A laser scanner steers a robot from the top of a slim mast. This part joins the two. Measure heights from the scanner's underside, and depths forwards from its flat mounting face.
- Scanner: 1.1 kg, 102 wide. It stands behind its mounting face and looks backwards. Four M5 threads in the mounting face, 38 either side of the centre, at heights of 24 and 84. Its cables leave below.
- Mast: an aluminium channel with inner faces 143 apart. Each side has two 6.6 holes, 16 ahead of the mounting face, at heights of 16 and 91. Its front wall is 33 ahead.
- The M6 bolts come from outside, and no hand or spanner reaches their inner ends.
- A lid closes the space at a height of 139.
- Scanner and bracket are joined on a bench and lowered in from above.
- Shocks of 3 g; some damp. 200 a year.

3 g on 1.1 kg is only 32 N, so access and fit decide the shape. A U of 2.5 mm mild steel does it: laser cut, bent twice and zinc plated against the damp.

The back of the U is the scanner's mounting plate, with four 5.5 holes. Its two sides run 25 forwards along the mast. They measure 142.4 over the outside, which leaves 0.3 to each side of the mast: enough to lower the unit in, and little enough for the bolts to draw the sides tight without twisting the plate.

Four M6 nuts are clinched into the sides, so the bolts need no spanner within. Each pair stands 75 apart in height, which holds the scanner against nodding.

The bracket is 135 high. It stays 4 under the lid, and the space below the scanner remains free for its cables.

CAD program (FreeCAD, mm):

```python
"""Scanner bracket.

x runs across, -y is forward and z is up. The scanner's underside lies at z = 676, and its mounting face at y = 401.
"""

import FreeCAD as App
import Part
from FreeCAD import Vector

X, Y, Z = Vector(1, 0, 0), Vector(0, 1, 0), Vector(0, 0, 1)


def grid(us, vs):
    return [(u, v) for u in us for v in vs]


def both(u):
    return (-u, u)


TOWER_Y = (362, 465)
TOWER_TOP = 803
TOWER_WALL = 3
SCANNER_BOLTS = grid([385], (692, 767))
STEEL_T = 2.5
MAST_HALF = 74.5
MAST_Y = (TOWER_Y[0] + TOWER_WALL + 0.1, 452)
MAST_T = 3
SCANNER_Y = 401
SCANNER_Z = 676
SCANNER_BRACKET_HALF = MAST_HALF - MAST_T - 0.3
SCANNER_SCREWS = grid(both(38), (700, 760))
CLEAR = {3: 3.4, 4: 4.5, 5: 5.5, 6: 6.6, 8: 9}
CLINCH = {4: (5.4, 7.9, 2), 5: (6.4, 8.7, 2), 6: (8.7, 11, 4)}  # self-clinching nuts: hole, body, height


def round_bends(shape, x, y, radius):
    """Rounds the upright edges at (-x, y) and (x, y)."""
    edges = [
        e for e in shape.Edges
        if all(abs(abs(v.X) - x) < 1e-4 and abs(v.Y - y) < 1e-4 for v in e.Vertexes)
        and e.BoundBox.ZLength > 1
        and e.BoundBox.XLength < 1
    ]
    return shape.makeFillet(radius, edges)


half, front = SCANNER_BRACKET_HALF, MAST_Y[0] + 10.5
inner_half, inner_y = half - STEEL_T, SCANNER_Y - STEEL_T

corners = [
    (half, front),
    (half, SCANNER_Y),
    (-half, SCANNER_Y),
    (-half, front),
    (-inner_half, front),
    (-inner_half, inner_y),
    (inner_half, inner_y),
    (inner_half, front),
]
points = [Vector(x, y, SCANNER_Z) for x, y in corners]
profile = Part.Face(Part.makePolygon(points + points[:1]))
bracket = profile.extrude(Z * (TOWER_TOP + 8 - SCANNER_Z))
bracket = round_bends(bracket, half, SCANNER_Y, 2 * STEEL_T)
bracket = round_bends(bracket, inner_half, inner_y, STEEL_T)

holes = [
    Part.makeCylinder(CLINCH[6][0] / 2, 2 * half + 2, Vector(-half - 1, y, z), X)
    for y, z in SCANNER_BOLTS
]
holes += [
    Part.makeCylinder(CLEAR[5] / 2, STEEL_T + 2, Vector(x, inner_y - 1, z), Y)
    for x, z in SCANNER_SCREWS
]
result = bracket.cut(holes)
Part.show(result)
```
